Inside the sealed, dry housing of a pool cleaner, each track's gear motor has to be held square and kept from turning. The motor is fixed to this part on the bench and dropped in with it from above.

Datum: the motor shaft's axis, mm.

- Motor face: 36 across, with a 22 spigot 2.5 high and four M3 threads on a 28 circle, at 45 degrees to the vertical.
- Housing: two upright grooves, 2.2 wide at the foot, grip the part's side edges from 20 outward. Side stops lie at 23.2 on one side and about 24 on the other.
- The housing's floor is 20.55 below the axis; the cover comes down to 21.15 above it.
- Torque: 1 N m in use, 2 N m at stall, both ways.
- 80,000 a year, at low cost.

A flat plate does the whole job, so I stamp it from 2 mm galvanised sheet. Zinc is enough in a dry housing, and 2 mm slides into the 2.2 mm grooves.

The plate is 46 mm wide and 41.3 mm high. It stands on the floor, with 0.4 mm left under the cover. The middle hole is 22.1 mm and centres the motor on its spigot.

At 2 N m the four screws share 2 / 0.014 = 143 N, about 36 N each. Round 3.4 mm screw holes would leave only 1.25 mm of steel beside the middle hole, less than the sheet's thickness, and a punch would tear it. The screw holes are therefore slots that run into the middle hole. The screw heads still bear on both sides of each slot, and the spigot does the centring.

Tumbling takes off the burrs, so the edges don't shave the plastic grooves.

CAD program (FreeCAD, mm):

```python
"""Motor carrier."""

import math
import FreeCAD as App
import Part
from FreeCAD import Vector

AXLE_Y, AXLE_Z = 143, 72
MODULE = 1.5
RING_TEETH, PINION_TEETH = 68, 17  # the pinion on the motor's axis runs inside a wheel's ring gear, which sets the axis's height
PINION_ANGLE = 225
BOX_WALL = 3.4
BOX_FLOOR = 21
CARRIER = 2
CARRIER_Y = (93, 139)
CARRIER_Z = (BOX_FLOOR + BOX_WALL, 65.7)
MOTOR_BOSS = 22
MOTOR_PCD = 28
MOTOR_HOLE = 3.4


def polar(r, angle):
    return r * math.cos(math.radians(angle)), r * math.sin(math.radians(angle))


def rect(u0, u1, v0, v1, r=0):
    return [(u0, v0, r), (u1, v0, r), (u1, v1, r), (u0, v1, r)]


PINION_Y, PINION_Z = (a + b for a, b in zip((AXLE_Y, AXLE_Z), polar(MODULE * (RING_TEETH - PINION_TEETH) / 2, PINION_ANGLE)))


def carrier_outline():
    half = (CARRIER_Y[1] - CARRIER_Y[0]) / 2
    return rect(-half, half, CARRIER_Z[0] - PINION_Z, CARRIER_Z[1] - PINION_Z, 2)


def slot(length, width, height):
    a, r = length / 2, width / 2
    wire = Part.Wire([
        Part.LineSegment(Vector(-a, -r, 0), Vector(a, -r, 0)).toShape(),
        Part.Arc(Vector(a, -r, 0), Vector(a + r, 0, 0), Vector(a, r, 0)).toShape(),
        Part.LineSegment(Vector(a, r, 0), Vector(-a, r, 0)).toShape(),
        Part.Arc(Vector(-a, r, 0), Vector(-a - r, 0, 0), Vector(-a, -r, 0)).toShape(),
    ])
    return Part.Face(wire).extrude(Vector(0, 0, height))


(u0, v0, r), _, (u1, v1, _), _ = carrier_outline()
plate = Part.makeBox(u1 - u0, v1 - v0, CARRIER, Vector(u0, v0, 0))
plate = plate.makeFillet(r, [e for e in plate.Edges if e.BoundBox.ZLength > CARRIER / 2])
for turn in (45, 135):  # the screws' holes are open toward the middle, since no die leaves so thin a web
    screws = slot(MOTOR_PCD, MOTOR_HOLE, CARRIER + 2)
    screws.Placement = App.Placement(Vector(0, 0, -1), App.Rotation(Vector(0, 0, 1), turn))
    plate = plate.cut(screws)
boss = Part.makeCylinder(MOTOR_BOSS / 2 + 0.05, CARRIER + 2)
boss.Placement = App.Placement(Vector(0, 0, -1), App.Rotation(Vector(0, 0, 1), 45))  # the seam falls in a slot
plate = plate.cut(boss).removeSplitter()

result = plate
Part.show(result)
```
